A welding robot's upper arm links shoulder and elbow, whose axes are parallel and 380 mm apart, and it stands beside the robot's centre plane. From that plane, the shoulder's output face lies at 129 mm with a 76 mm pilot and eight places on a 64 mm circle, seven for M6 screws and one for a 5 mm dowel, and the elbow's lies at 111 mm with a 58 mm pilot and six places on 44 mm, five for screws and one for the dowel; gears of 110 and 90 mm diameter turn inside the two ends. These ends face the joints' seam rings, 117 and 98 mm in diameter and 83 and 73 mm from the plane, across a gap of 0.5 mm, and the rings' lip seals wipe them. The shoulder drives it with up to 330 N m, cables whose plugs measure 10.8 mm run inside from joint to joint, fitters need hand access to both bolt circles, the arm must be light and keep out dust and splashes, and 200 a year are wanted.

A light, closed box with a cable way inside is a natural hollow casting. At 200 a year, sand casting in A356 keeps the tooling small. One core forms the inside, held at all four openings: two toward the joints, two for access.

The walls are 4 mm, with 1.5° of draft. The beam tapers from about 88 x 66 mm near the shoulder to 75 x 45 mm near the elbow. If the full 330 N m acted at that narrow end, bending would be about 20 MPa, so the walls follow from casting and stiffness, not strength.

Skirts bored to 111.5 and 91.5 mm surround the gears with 0.75 mm of air. Their rims match the seam rings outside, so there the wall is only 2.75 and 3.25 mm; with 1.5 mm left for boring, it is cast 4.25 and 4.75 mm thick. The webs behind the output faces are 9 and 6 mm thick. At the elbow the core also leaves a 20 mm wide channel past the web for the plugs. Access bores of 86 and 72 mm face the bolt circles and take sealed covers.

The model, in CadQuery:

```python
"""Upper arm."""

import math
import cadquery as cq

UPPER_ARM = 380


class Size:
    """One size of two-axis module and of the two drive units in it.

    A unit's z runs toward its output, from the housing's end face on which it seats."""

    def __init__(self, ring_d, ring_w, pitch_seat, gear_d, out, out_d, link_pcd, link_m, link_n, web):
        # housing
        self.ring_d = ring_d  # barrel at the seams
        self.ring_w = ring_w
        self.pitch_seat = pitch_seat  # module centre to the pitch unit's seat
        # strain wave gear
        self.gear_d = gear_d
        # output bearing and link
        self.out = out  # output face
        self.out_d = out_d
        self.link_pcd = link_pcd
        self.link_m = link_m
        self.link_n = link_n  # one place of these takes the dowel
        self.web = web

    dowel_d = property(lambda s: s.link_m - 1)


LARGE = Size(ring_d=117, ring_w=14, pitch_seat=69, gear_d=110, out=60, out_d=76, link_pcd=64, link_m=6, link_n=8, web=9)
MEDIUM = Size(ring_d=98, ring_w=12, pitch_seat=61, gear_d=90, out=50, out_d=58, link_pcd=44, link_m=6, link_n=6, web=6)
PILOT = 1.5  # depth of the spigots on circular spline and gear case
SEAM_GAP = 0.5  # between a seam ring and the link that turns beside it
SKIRT_PLAY = 1.5  # on the diameter, between a gear and the link round it
LINK_WALL = 4
DRAFT = 1.5
LOOM_WAY_W, LOOM_WAY_WALL = 20, 3.5  # the channel by which a loom's plugs pass a hub's web
UPPER_PARTING = -112
UPPER_HUBS = (60, 50.5)
UPPER_BEAM = ((45, 40), (36, 340))  # half width, along the link
UPPER_INSIDE = ((-88, -70), (-88, 290), (-78, 335), (-78, 440))  # across, along
UPPER_OUTSIDE = ((-130, 440), (-130, 325), (-154, 70), (-154, -70))
UPPER_EDGE, UPPER_FLARE = 7, 70
SHOULDER_COVER = (100, 86, 5)
LINK_COVER = (82, 72, 4)
COVER_BORE = 7
CLEAR = {2.5: 2.9, 3: 3.4, 4: 4.5, 5: 5.5, 6: 6.6, 8: 9}
SINK = {3: 6.5, 4: 8, 5: 10, 6: 11, 8: 15}  # counterbores


def sin(angle):
    return math.sin(math.radians(angle))


def cos(angle):
    return math.cos(math.radians(angle))


def spots(pcd, angles):
    return [(pcd / 2 * cos(a), pcd / 2 * sin(a)) for a in angles]


def evenly(count, start=0):
    return [start + 360 * k / count for k in range(count)]


def outline(points, rounds=()):
    """A sketch through corners; rounds: (number of the corner, radius)."""
    sketch = cq.Sketch().polygon([*points, points[0]])
    for k, radius in rounds:
        corner = cq.selectors.NearestToPointSelector((*points[k], 0))
        sketch = sketch.reset().vertices(corner).fillet(radius)
    return sketch.reset()


def turned(points, rounds=()):
    """A round piece, from the (diameter, z) corners of its half section."""
    section = outline([(d / 2, z) for d, z in points], rounds)
    return cq.Workplane("XZ").placeSketch(section).revolve(360, (0, 0, 0), (0, 1, 0))


def rods(d, points, z, length):
    return cq.Workplane("XY", origin=(0, 0, z)).pushPoints(points).circle(d / 2).extrude(length)


def facing(origin, way, across):
    """The place whose z looks along way."""
    return cq.Plane(origin=origin, xDir=across, normal=way).location


def link_holes(s):
    return spots(s.link_pcd, evenly(s.link_n)[1:])


def dowel_hole(s):
    return spots(s.link_pcd, [0])


def skirt_d(s):
    return s.gear_d + SKIRT_PLAY


def skirt_end(s):
    return s.ring_w + SEAM_GAP


def cable_hole(s):
    return s.link_pcd - SINK[s.link_m] - 5


def seat_profile(s):
    """Skirt, pilot of the output bearing, and cable hole."""
    return [(skirt_d(s) + 1, skirt_end(s)), (skirt_d(s), skirt_end(s) + 0.5), (skirt_d(s), s.out - PILOT), (s.out_d + 0.8, s.out - PILOT),
            (s.out_d, s.out - PILOT + 0.4), (s.out_d, s.out), (cable_hole(s), s.out), (cable_hole(s), s.out + s.web + 1)]


def output_seat(s, reach):
    """All that is cut out of a link to seat it; reach: how far the spot faces of the screws are cleared."""
    return (
        turned([(0, skirt_end(s)), *seat_profile(s), (0, s.out + s.web + 1)])
        .union(rods(CLEAR[s.link_m], link_holes(s), s.out, s.web + 1))
        .union(rods(s.dowel_d, dowel_hole(s), s.out, s.web + 1))
        .union(rods(SINK[s.link_m], link_holes(s), s.out + s.web, reach))
    )


def seat_room(s, stock):
    """The same seat as it is cast."""
    d, hole = skirt_d(s) - 2 * stock, cable_hole(s) - 2 * stock
    return turned([(0, skirt_end(s)), (d, skirt_end(s)), (d - 2, s.out - PILOT - stock), (hole, s.out - PILOT - stock), (hole, s.out + s.web + 3), (0, s.out + s.web + 3)], [(2, 3)])


def loom_way(s):
    """Cored into the web's rim on the beam's side, outside the bolt circle, and rounded over the skirt."""
    inner, outer, floor, top = s.out_d / 2 + LOOM_WAY_WALL, skirt_d(s) / 2 + LOOM_WAY_WALL, s.out - PILOT + LOOM_WAY_WALL, s.out + s.web + 2
    corners = [(inner - 3, top), (inner + 2, floor), (outer, floor), (outer, floor - 5), (outer + 5, floor - 5), (outer + 5, top)]
    return cq.Workplane("XZ").placeSketch(outline(corners, [(1, 3), (2, LOOM_WAY_WALL)])).extrude(LOOM_WAY_W / 2, both=True)


def cover_seat(sizes):
    """The bore under a cover, from its seat at z = 0 down."""
    _, opening, _ = sizes
    return turned([(0, 0), (opening + 1.2, 0), (opening, -0.6), (opening, -COVER_BORE), (0, -COVER_BORE)])


UPPER_SEATS = ((LARGE, facing((0, -LARGE.pitch_seat, 0), (0, -1, 0), (0, 0, 1))), (MEDIUM, facing((0, -MEDIUM.pitch_seat, UPPER_ARM), (0, -1, 0), (0, 0, -1))))
UPPER_COVERS = ((SHOULDER_COVER, facing((0, UPPER_OUTSIDE[-1][0], 0), (0, -1, 0), (0, 0, 1))), (LINK_COVER, facing((0, UPPER_OUTSIDE[0][0], UPPER_ARM), (0, -1, 0), (0, 0, -1))))


def upper_plan(inset):
    """Two hubs and a tapering beam that flares into them."""
    (w0, z0), (w1, z1) = UPPER_BEAM
    slope = (w1 - w0) / (z1 - z0)
    ends = [(w0 - inset + slope * (z - z0), z) for z in (0, UPPER_ARM)]
    plan = outline([*ends, *[(-x, z) for x, z in ends[::-1]]])
    for z, r in zip((0, UPPER_ARM), UPPER_HUBS):
        plan = plan.push([(0, z)]).circle(r - inset).reset()
    corners = cq.selectors.BoxSelector((-100, 10, -1), (100, UPPER_ARM - 10, 1))
    return plan.clean().reset().vertices(corners).fillet(UPPER_FLARE + inset).reset()


def upper_body(inset=0):
    side = [(y - inset, z) for y, z in UPPER_INSIDE] + [(y + inset, z) for y, z in UPPER_OUTSIDE]
    profile = cq.Workplane("YZ").placeSketch(outline(side, [(1, 60), (2, 20), (5, 100), (6, 100)])).extrude(70, both=True)
    return (
        cq.Workplane("XZ", origin=(0, UPPER_PARTING, 0))
        .placeSketch(upper_plan(inset))
        .extrude(46, both=True, taper=DRAFT)
        .intersect(profile)
        # the rims of the inner and outer sides, clear of the parting line
        .edges("not |X")
        .filter(lambda e: all(abs(p.y - UPPER_PARTING) > 1 for p in (e.startPoint(), e.endPoint())))
        .fillet(UPPER_EDGE - inset)
    )


def upper_outside():
    body = upper_body()
    for s, place in UPPER_SEATS:  # collars that meet the seam rings
        collar = turned([(0, skirt_end(s)), (s.ring_d, skirt_end(s)), (s.ring_d + 0.7, skirt_end(s) + 13), (0, skirt_end(s) + 13)])
        body = body.union(collar.val().moved(place))
    return body


def upper_room(stock):
    room = upper_body(LINK_WALL)
    for s, place in UPPER_SEATS:  # skirt and web of each hub
        top = s.out + s.web + 0.5
        hub = turned([(0, 0), (skirt_d(s) + 9, 0), (skirt_d(s) + 7, top), (0, top)])
        room = room.cut(hub.val().moved(place)).union(seat_room(s, stock).val().moved(place))
    s, place = UPPER_SEATS[1]  # at the shoulder the way over the web is wide enough as it is
    return room.union(loom_way(s).val().moved(place))


casting = upper_outside().cut(upper_room(1.5))
for s, place in UPPER_SEATS:
    casting = casting.cut(output_seat(s, 2).val().moved(place))
for sizes, place in UPPER_COVERS:
    casting = casting.cut(cover_seat(sizes).val().moved(place))

result = casting
```
